Backbone of a 90 g mini quadcopter. Origin: floor under the rotors' middle; x right, y ahead, z up; mm.
- Four motors, 8.5 x 20 cans, at (±53, ±53), z 5.7 to 25.7, shafts up. Each pulls up 0.42 N, twists 4 mN·m, needs cooling and sends two 0.75 leads to the body.
- Lower cover: meets the 34.4 x 87 body (middle y 7.5) at z 17.5 and the motor housings at z 14.3. Joints: (±11.5, 44.5), (±11.5, -29.5), and 7.2 outboard of each motor, 41° from x.
- Circuit board: top z 18.55, held at (-10.4, 32), (10.4, -23), with 1.4 locating holes at (10.4, 32), (-10.4, -23).
- Nose cover: on z 22, held at (±12.3, 37.5).
- Battery on z 22: hooks 4 wide at (±13.2, ±15) slide back 5, then lift; a 7 x 0.9 ridge at y -12.9 clicks in.
- Connector through the deck: 16.4 wide, y 25.1 to 31.7.
- Power key through the deck: stem 2.2 x 5.4 at (0, 35.7).
- Camera above the deck: 8 x 8 head, y 44.9 to 49.5, lens axis at x 0, z 26.4. Its ribbon, 6.6 wide, goes down through the deck at (-6.8, 41.7).
- Four 3 mm infrared emitters look out level at z 17.5, from the middle of each side of the body.
- Two 0.8 aerial wires lie under the deck, round the body's front left and rear right corners.
- Rotors, seen from above: front left and rear right turn clockwise, the others anticlockwise; the arms show it.
- Falls: 1 J. 100,000 a year.

The piece has to place four motors and give everything else a seat, so it is one ABS injection moulding, open below and parted on the sloping seam, with no slides.

Each motor goes up into a sleeve that narrows to 8.42 mm, a press on the 8.5 mm can. Three vee ribs crush lower down. A 1.2 mm lip takes the thrust, and three windows above z 19 let air reach the can.

The arms are hollow, with 1.2 mm walls, and carry the leads. Two combs in each have a 1.4 mm slot, which pinches the pair of 0.75 mm leads. Struts tie the housings to the body's corners against sideways blows.

The deck is 1.2 mm thick. Slots of 4.5 x 6.2 mm pass the battery's hooks. A tongue 15 mm wide has a window for the ridge, whose catching edge lies 12.3 mm from the root; dipping 0.9 mm strains it 1.5 × 1.2 × 0.9 / 12.3² = 1.1%, which ABS stands repeatedly. Bosses have 1.1 mm pilots for 1.4 mm screws.

CAD program (FreeCAD, mm):

```python
"""Frame."""

import math
import FreeCAD as App
import Part
from FreeCAD import Vector

ROTOR = 53                      # axis from the middle, along x and y: a 150 mm wheelbase
POD_TURN = 41                   # lug and duct, from the x axis
CORNERS = [(-1, 1), (1, 1), (1, -1), (-1, -1)]      # front left, front right, rear right, rear left
BODY_W, BODY_L, BODY_R, BODY_Y = 34.4, 87, 9, 7.5
SEAM = 17.5
DECK = 22
FRAME_WALL = 1.25
DRAFT = 1
CEILING = DECK - 1.2
SIDE = BODY_W / 2
SPLIT = 28.6
GAP = 0.1
ARM_START, ARM_ROOT, ARM_NECK, ARM_END = 15, 18, 48, 54.5
ARMS = [((13.3, 42.3, -1.4, 1.1), (27.2, 49.1, 3, 0.9)), ((-14.6, -49.3, -3.2, 0.9), (1, -40.5, 1.2, 1.1))]
ARM_TOP = (21, 17.7)            # at root and neck
ARM_EDGE_R, ARM_LEAN, ARM_WALL = 1.7, 5, 1.2
POD_SEAM, SEAM_END = 14.3, 45.5
STRUTS = [((16.6, 38.8), (48.8, 51.9)), ((16.6, -28.3), (48.6, -52.8))]
STRUT_W, STRUT_H = 1.2, 3.2
ARROW_X, ARROW_DEPTH = 26.4, 0.3
ARROW = [(-4.8, 1.2), (-5.2, -1.2), (-4.5, -0.5), (-2.4, -2.3), (4.6, -2.1), (4.8, -1.6), (0.6, -1.7), (-2.2, 0.6), (-1.7, 1.2)]
LEAD_D, COMBS, COMB_T, COMB_GRIP = 0.75, (33, 43), 0.9, 0.1       # a motor's 26 AWG leads, and the combs in each arm that pinch the pair
MOTOR_D = 8.5
MOTOR_L = 20
MOTOR_Z = 5.7
MOTOR_TOP = MOTOR_Z + MOTOR_L
SLEEVE_BORE, SLEEVE_MOUTH, RIB_BORE = MOTOR_D - 0.08, MOTOR_D + 0.2, MOTOR_D - 0.2      # it grips at the top, and lower down by three vee ribs whose crests crush before the wall yields
SLEEVE_R, SLEEVE_FOOT_R, SLEEVE_TOP = 5.45, 5.7, 26.9
SILL, LIP_R, LIP_BORE, WINDOW_ANGLE = 19, 3.3, 4, 60
DUCT_U, DUCT_W = 6.8, 5.8
LUG_U = 7.2
LUG_R = 1.6
LUG_Z = 11.9
LUG_TOP = 15.8
PILOT = 1.1
CLEAR = 1.7
HEAD_ROOM = 3
BOSS_R = 1.55
SHELL_SCREWS = [(sx * 11.5, BODY_Y + sy * 37) for sx, sy in CORNERS]
SHELL_BOSS_Z = 15.5
SOCKET_R = 2.55
SOCKET_H = 0.7
NOSE_SCREWS, NOSE_SEAT, NOSE_BOSS_Z = [(-12.3, 37.5), (12.3, 37.5)], 25.1, 26.1
BOARD_SCREWS, BOARD_PINS, PIN_D = [(-10.4, 32), (10.4, -23)], [(10.4, 32), (-10.4, -23)], 1.2
PCB_T = 0.8
BOARD_Z = SEAM + 0.25
BOARD_TOP = BOARD_Z + PCB_T
AERIAL_PEGS = [(14.3, -34.6), (6, -40.6)]
FRAME_GATE = (6.5, 41)
SPRUE_R = 1.45
PORT_D = 3.4
PORT_BOSS = 6.2
PORT_PROUD = 0.4
PORTS = [(0, SIDE), (90, BODY_L / 2), (180, SIDE), (270, BODY_L / 2)]
KEY_Y = 35.7
KEY_PLAY = 0.3
KEY_STEM = (2.2, 5.4)
CAMERA_W = 8
CAMERA_L = 4.6
CAMERA_Y = 44.9
CAMERA_Z, CAMERA_PLAY = 26.4, 0.15
RIBBON_W, RIBBON_SLOT, FUNNEL = 6.6, (-6.8, 41.7), 0.4      # a 21-way ribbon of 0.3 mm pitch; the lead-in of the deck's slots
RIB = 1.2
HOOKS = [(sx * 13.2, sy * 15) for sx, sy in CORNERS]
HOOK_W = 4
SLIDE = 5
DETENT_Y = -13
DETENT_L = 12.3
DETENT_W = 15
DETENT_BAR = 1.6
CATCH_W = 7
CATCH_HOLD = 55
DETENT_ROOT, DETENT_TIP = DETENT_Y + DETENT_L, DETENT_Y - DETENT_BAR
PLUG_W = 16.4
PLUG_L = 3
PLUG_BLADE = (0.5, 3.6, 3)
PLUG_BACK = SPLIT + GAP + PLUG_L
BUTTRESS_X = 5.5


def tan(degrees):
    return math.tan(math.radians(degrees))


def polar(radius, degrees):
    return radius * math.cos(math.radians(degrees)), radius * math.sin(math.radians(degrees))


def polygon(points):
    """A closed wire with sharp corners."""
    return Part.makePolygon(points + points[:1])


def rounded(points, radii):
    """A closed wire whose corners have the given radii; 0 leaves a corner sharp."""
    bends = []
    for k, (corner, radius) in enumerate(zip(points, radii)):
        back = (points[k - 1] - corner).normalize()
        ahead = (points[(k + 1) % len(points)] - corner).normalize()
        half = back.getAngle(ahead) / 2
        reach = radius / math.tan(half)
        middle = corner + (back + ahead).normalize() * (radius / math.sin(half) - radius)
        bends.append((corner + back * reach, middle, corner + ahead * reach))
    edges = []
    for k, (start, middle, end) in enumerate(bends):
        edges.append(Part.makeLine(bends[k - 1][2], start))
        if radii[k]:
            edges.append(Part.Arc(start, middle, end).toShape())
    return Part.Wire(edges)


def rectangle(x, y, z, width, length):
    """The corners of a rectangle about (x, y)."""
    return [Vector(x + sx * width / 2, y + sy * length / 2, z) for sx, sy in ((-1, -1), (1, -1), (1, 1), (-1, 1))]


def block(x, y, z0, z1, width, length):
    """A box about (x, y), from z0 to z1."""
    return Part.makeBox(width, length, z1 - z0, Vector(x - width / 2, y - length / 2, z0))


def posts(spots, z0, z1, r0, r1=None):
    """Round posts or holes from z0 to z1; with r1 they taper."""
    if r1 is None:
        return [Part.makeCylinder(r0, z1 - z0, Vector(x, y, z0)) for x, y in spots]
    return [Part.makeCone(r0, r1, z1 - z0, Vector(x, y, z0)) for x, y in spots]


def tapered(x, y, z0, z1, size0, size1):
    """A box about (x, y) that has one size at z0 and another at z1."""
    return Part.makeLoft([polygon(rectangle(x, y, z, *size)) for z, size in ((z0, size0), (z1, size1))], True, True)


def frame_at(origin, x_dir, z_dir):
    """The placement at origin with its x and z along the given ways."""
    return App.Placement(origin, App.Rotation(x_dir, z_dir.cross(x_dir), z_dir, "ZXY"))


def pod_place(sx, sy):
    u, v = polar(1, POD_TURN)
    return App.Placement(Vector(sx * ROTOR, sy * ROTOR, 0), App.Rotation(Vector(0, 0, 1), math.degrees(math.atan2(sy * v, sx * u))))


def port_place(angle, reach):
    """On the skin at an infrared port, z pointing out and x level."""
    way = Vector(*polar(1, angle), 0)
    return frame_at(Vector(0, BODY_Y, SEAM) + way * reach, Vector(-way.y, way.x, 0), way)


PODS = [pod_place(*corner) for corner in CORNERS]


def at_pods(shape):
    return [shape.transformed(place.toMatrix()) for place in PODS]


def seam_height(x):
    return SEAM + (POD_SEAM - SEAM) * min(max((abs(x) - ARM_ROOT) / (SEAM_END - ARM_ROOT), 0), 1)


def beyond_seam(z):
    """All that lies between the shells' seam and the height z."""
    seam = [(x, seam_height(x)) for x in (-100, -SEAM_END, -ARM_ROOT, ARM_ROOT, SEAM_END, 100)]
    outline = polygon([Vector(x, -100, h) for x, h in [(-100, z)] + seam + [(100, z)]])
    return Part.Face(outline).extrude(Vector(0, 200, 0))


def body_plan(inset, z):
    return rounded(rectangle(0, BODY_Y, z, BODY_W - 2 * inset, BODY_L - 2 * inset), [BODY_R - inset] * 4)


def drafted_body(inset, z0, z1):
    return Part.makeLoft([body_plan(inset + (z - SEAM) * tan(DRAFT), z) for z in (z0, z1)], True, True)


def along_arm(pair, x):
    return pair[0] + (pair[1] - pair[0]) * (x - ARM_ROOT) / (ARM_NECK - ARM_ROOT)


def arm_section(edges, x, inset):
    """Across x: the upper half of an arm. It runs on past the seam."""
    ys = []
    for edge, way in zip(edges, (1, -1)):
        slope = (edge[1] - edge[0]) / (ARM_NECK - ARM_ROOT)
        blend = edge[2] * (1 - inset / 4) / (1 + math.exp(1.5 * (x - SIDE - 0.4 + inset / 2) / edge[3]))
        ys.append(along_arm(edge, x) + blend + way * inset * math.hypot(1, slope))
    seam, crest = seam_height(x), along_arm(ARM_TOP, x) - inset
    past = along_arm((SEAM, seam_height(ARM_NECK)), x) - (1.5 if inset else 1)
    low, high = (past - seam) * tan(ARM_LEAN), (crest - seam) * tan(ARM_LEAN)
    corners = [Vector(x, ys[0] + low, past), Vector(x, ys[1] - low, past), Vector(x, ys[1] - high, crest), Vector(x, ys[0] + high, crest)]
    return rounded(corners, [0, 0, ARM_EDGE_R - inset, ARM_EDGE_R - inset])


def arms(inset=0):
    """The right arms' upper halves; with an inset, the wire ways in them."""
    stations = [x - inset / 2 for x in (ARM_START, 15.8, 16.5, 17.2, 17.9, 18.6, 19.4, 20.4, 21.7, 23.5, 26, 29.5, 34, 40, 47, ARM_END)]
    return [Part.makeLoft([arm_section(edges, x, inset) for x in stations], True, False, False, 8) for edges in ARMS]


def both_sides(shapes):
    return shapes + [shape.mirror(Vector(0, 0, 0), Vector(1, 0, 0)) for shape in shapes]


def port_bosses():
    boss = Part.makeCone(PORT_BOSS / 2 + 0.3, PORT_BOSS / 2 - 0.5, 1 + PORT_PROUD, Vector(0, 0, -1))
    return [boss.transformed(port_place(*port).toMatrix()) for port in PORTS[::2]]


def port_holes():
    hole = Part.makeCylinder(PORT_D / 2, 4, Vector(0, 0, -2))
    return [hole.transformed(port_place(*port).toMatrix()) for port in PORTS]


def duct_plan(z, inset, shift=0):
    """The wire duct on a pod's inner side."""
    return rounded(rectangle(shift - DUCT_U / 2 - 0.5, 0, z, DUCT_U - 1 - 2 * inset, DUCT_W - 2 * inset), [1.8 - inset] * 4)


def lug_plan(z, radius):
    """The screw lug on a pod's outer side."""
    return Part.Wire([
        Part.makeLine(Vector(3, -radius, z), Vector(LUG_U, -radius, z)),
        Part.Arc(Vector(LUG_U, -radius, z), Vector(LUG_U + radius, 0, z), Vector(LUG_U, radius, z)).toShape(),
        Part.makeLine(Vector(LUG_U, radius, z), Vector(3, radius, z)),
        Part.Arc(Vector(3, radius, z), Vector(3 - radius, 0, z), Vector(3, -radius, z)).toShape(),
    ])


def sleeve_windows():
    """Three windows that bare the can to the propeller's wash."""
    windows = []
    for k in range(3):
        sections = []
        for z, half in ((SILL, WINDOW_ANGLE / 2 - 2), (SLEEVE_TOP + 1, WINDOW_ANGLE / 2 + 3)):
            corners = [polar(2, 120 * k - half), polar(8, 120 * k - half), polar(8, 120 * k + half), polar(2, 120 * k + half)]
            sections.append(polygon([Vector(u, v, z) for u, v in corners]))
        windows.append(Part.makeLoft(sections, True, True))
    return windows[0].fuse(windows[1:]).cut(posts([(0, 0)], SILL - 1, SLEEVE_TOP + 2, SLEEVE_BORE / 2 - 0.2, LIP_R - 0.1))


def sleeve():
    """The upper half of a pod, solid."""
    outline = [(0, POD_SEAM), (SLEEVE_FOOT_R, POD_SEAM), (SLEEVE_FOOT_R - 0.05, SILL - 2), (SLEEVE_R + 0.08, SILL - 0.3), (SLEEVE_R - 0.02, MOTOR_TOP),
               (SLEEVE_R - 0.6, MOTOR_TOP + 0.7), (LIP_R - 0.2, SLEEVE_TOP), (0, SLEEVE_TOP)]
    tube = Part.Face(polygon([Vector(r, 0, z) for r, z in outline])).revolve(Vector(0, 0, 0), Vector(0, 0, 1), 360)
    lug = Part.makeLoft([lug_plan(z, LUG_R + 0.25 - (z - POD_SEAM) * tan(3)) for z in (POD_SEAM, LUG_TOP)], True, True)
    return tube.fuse([lug] + posts([(LUG_U, 0)], LUG_Z, POD_SEAM, LUG_R - 0.03, LUG_R)).removeSplitter()


def sleeve_holes():
    bore = posts([(0, 0)], POD_SEAM - 0.1, MOTOR_TOP, SLEEVE_MOUTH / 2, SLEEVE_BORE / 2)[0]
    vee = polygon([Vector(RIB_BORE / 2 + u, v, SILL - 2.8) for u, v in ((0, 0), (0.5, -0.5), (0.5, 0.5))])
    rib = Part.Face(vee).extrude(Vector(0, 0, 3))
    bore = bore.cut([rib.rotated(Vector(0, 0, 0), Vector(0, 0, 1), 120 * k) for k in range(3)])     # crush ribs
    bore = bore.fuse(posts([(0, 0)], POD_SEAM - 0.1, POD_SEAM + 0.5, SLEEVE_MOUTH / 2 + 0.3, SLEEVE_MOUTH / 2 - 0.1))       # lead-in
    return bore.fuse(posts([(0, 0)], MOTOR_TOP, SLEEVE_TOP + 1, LIP_BORE / 2)
                     + posts([(LUG_U, 0)], LUG_Z - 1, LUG_TOP - 0.6, PILOT / 2))


def duct_hood():
    return Part.makeLoft([duct_plan(POD_SEAM, 0), duct_plan(SILL - 2, 0.2), duct_plan(SILL + 0.6, 1, 1.2)], True, True)


def arrows(edges, hand):
    """Two sunk arrows on an arm that give its rotor's sense."""
    middle = [(a + b) / 2 for a, b in zip(*edges)]

    def at(x):
        return Vector(x, along_arm(middle, x), along_arm(ARM_TOP, x))

    top = frame_at(at(ARROW_X), at(ARM_NECK) - at(ARM_ROOT), Vector(ARM_TOP[0] - ARM_TOP[1], 0, ARM_NECK - ARM_ROOT))
    up = top.Rotation.multVec(Vector(0, 0, 1))
    pair = []
    for turn in (1, -1):
        outline = polygon([top.multVec(Vector(turn * a, turn * hand * b, -ARROW_DEPTH)) for a, b in ARROW])
        pair.append(Part.Face(outline).extrude(up))
    return pair


def strut(root, tip):
    sections = [polygon([Vector(x, y + dy * STRUT_W * 0.55, along_arm((SEAM, seam_height(ARM_NECK)), x) + dz)
                         for dy, dz in ((-1.05, -1), (1.05, -1), (0.85, STRUT_H), (-0.85, STRUT_H))]) for x, y in (root, tip)]
    return Part.makeLoft(sections, True, True)


def combs(edges):
    """Pairs of jaws across an arm's wire way. They keep the motor's leads above the seam while the lower shell goes on."""
    middle = [(a + b) / 2 for a, b in zip(*edges)]
    slot = LEAD_D - COMB_GRIP / 2
    jaws = []
    for x in COMBS:
        across = frame_at(Vector(x, along_arm(middle, x), seam_height(x) + 0.3),
                          Vector(middle[0] - middle[1], ARM_NECK - ARM_ROOT, 0), Vector(ARM_NECK - ARM_ROOT, middle[1] - middle[0], 0))
        for side in (-1, 1):
            outline = polygon([Vector(side * u, v, -COMB_T / 2) for u, v in ((slot + 0.3, 0), (5, 0), (5, 4), (slot, 4), (slot, 0.5))])
            jaws.append(Part.Face(outline).extrude(Vector(0, 0, COMB_T)).transformed(across.toMatrix()))
    return jaws


def deck_slot(x, y, width, length, mouth):
    """A slot through the deck, with a lead-in at the height `mouth`."""
    return [block(x, y, CEILING, DECK, width, length),
            tapered(x, y, mouth, mouth + math.copysign(0.5, CEILING + DECK - 2 * mouth), (width + 2 * FUNNEL, length + 2 * FUNNEL), (width, length))]


def make_frame():
    frame = drafted_body(0, SEAM - 1, DECK)
    frame = frame.fuse(both_sides(arms()))
    frame = frame.fuse(port_bosses())
    frame = frame.fuse(both_sides([strut(root, tip) for root, tip in STRUTS]))
    frame = frame.fuse(at_pods(duct_hood()))
    frame = frame.cut(beyond_seam(0))
    frame = frame.cut(drafted_body(FRAME_WALL, SEAM - 2, CEILING))
    frame = frame.cut(both_sides([way.cut(combs(edges)) for way, edges in zip(arms(ARM_WALL), ARMS)]))
    frame = frame.fuse(at_pods(sleeve()))
    frame = frame.cut(at_pods(sleeve_holes()))
    frame = frame.cut(at_pods(sleeve_windows()))
    frame = frame.cut(port_holes())
    for edges, hand in zip(ARMS, (-1, 1)):
        frame = frame.cut(both_sides(arrows(edges, hand)))

    # Under the deck: bosses for the lower shell, posts and pins for the board, pegs for the aerials
    frame = frame.fuse(
        posts(SHELL_SCREWS, SHELL_BOSS_Z, CEILING, BOSS_R, BOSS_R + 0.08)
        + posts(BOARD_SCREWS + BOARD_PINS, BOARD_TOP, CEILING, BOSS_R - 0.1, BOSS_R - 0.05)
        + posts(BOARD_PINS, BOARD_Z - 0.4, BOARD_TOP, PIN_D / 2 - 0.1, PIN_D / 2)
        + posts([(side * x, BODY_Y + side * y) for side in (-1, 1) for x, y in AERIAL_PEGS], SEAM + 0.3, CEILING, 0.5, 0.95))
    frame = frame.cut(
        posts(SHELL_SCREWS, SHELL_BOSS_Z, CEILING - 1, PILOT / 2)
        + posts(BOARD_SCREWS, BOARD_TOP, DECK, PILOT / 2))

    # On the deck: screw wells for the nose, the camera's seat, buttresses behind the battery plug, and the sprue's stub
    frame = frame.fuse(posts(NOSE_SCREWS, DECK, NOSE_BOSS_Z + SOCKET_H, SOCKET_R + 0.2, SOCKET_R + 0.1))
    frame = frame.cut(posts(NOSE_SCREWS, NOSE_BOSS_Z, NOSE_BOSS_Z + SOCKET_H, BOSS_R + 0.12, BOSS_R + 0.22))
    frame = frame.cut(posts(NOSE_SCREWS, CEILING, NOSE_SEAT, HEAD_ROOM / 2 + 0.08, HEAD_ROOM / 2))
    frame = frame.cut(posts(NOSE_SCREWS, NOSE_SEAT, NOSE_BOSS_Z, CLEAR / 2))
    seats = [block(0, CAMERA_Y - CAMERA_PLAY - FRAME_WALL / 2, DECK, DECK + 2.8, CAMERA_W - 1, FRAME_WALL)]
    for side in (-1, 1):
        seats.append(block(side * 2.5, CAMERA_Y + CAMERA_L / 2 - 0.5, DECK, CAMERA_Z - CAMERA_W / 2 - CAMERA_PLAY, 1.2, CAMERA_L))
        seats.append(Part.makeLoft([polygon(rectangle(side * BUTTRESS_X, PLUG_BACK + gap + length / 2, z, width, length))
                                    for z, gap, width, length in ((DECK, 0.15, 1.4, 5.5), (SLEEVE_TOP - 0.2, 0.2, 1.25, 1.4))], True, True))
    frame = frame.fuse(seats + posts([FRAME_GATE], DECK, SLEEVE_TOP, SPRUE_R + 0.1, SPRUE_R))

    # Through the deck: key, battery plug, camera ribbon and the battery's hooks
    frame = frame.cut(deck_slot(0, KEY_Y, KEY_STEM[0] + 2 * KEY_PLAY, KEY_STEM[1] + 2 * KEY_PLAY, DECK))
    frame = frame.cut(deck_slot(0, PLUG_BACK - (PLUG_L + PLUG_BLADE[1]) / 2, PLUG_W + 0.5, PLUG_L + PLUG_BLADE[1] + 0.3, CEILING))
    frame = frame.cut(deck_slot(*RIBBON_SLOT, RIBBON_W + 1.4, 2, DECK))
    frame = frame.cut([block(x, y + 0.5 - (SLIDE + RIB) / 2, CEILING, DECK, HOOK_W + 0.5, SLIDE + RIB) for x, y in HOOKS])

    # A sprung tongue with a window that the battery's ridge clicks into
    opening = DETENT_L + SLIDE + 0.5
    frame = frame.cut(block(0, DETENT_ROOT - opening / 2, CEILING, DECK, DETENT_W + 2, opening))
    frame = frame.fuse(block(0, (DETENT_ROOT + DETENT_TIP) / 2, CEILING, DECK, DETENT_W, DETENT_ROOT - DETENT_TIP)).removeSplitter()
    frame = frame.cut(posts([(side * (DETENT_W + 1) / 2, DETENT_ROOT) for side in (-1, 1)], CEILING, DECK, 0.5))      # round ends to its slots
    knee = DETENT_Y + 0.5 / tan(CATCH_HOLD)
    catch = [(DETENT_Y, DECK), (knee, DECK - 0.5), (knee, CEILING), (DETENT_Y + 3, CEILING), (DETENT_Y + 3, DECK)]
    window = Part.Face(polygon([Vector(-CATCH_W / 2 - 0.5, y, z) for y, z in catch])).extrude(Vector(CATCH_W + 1, 0, 0))
    return frame.cut(window).removeSplitter()


result = make_frame()
Part.show(result)
```
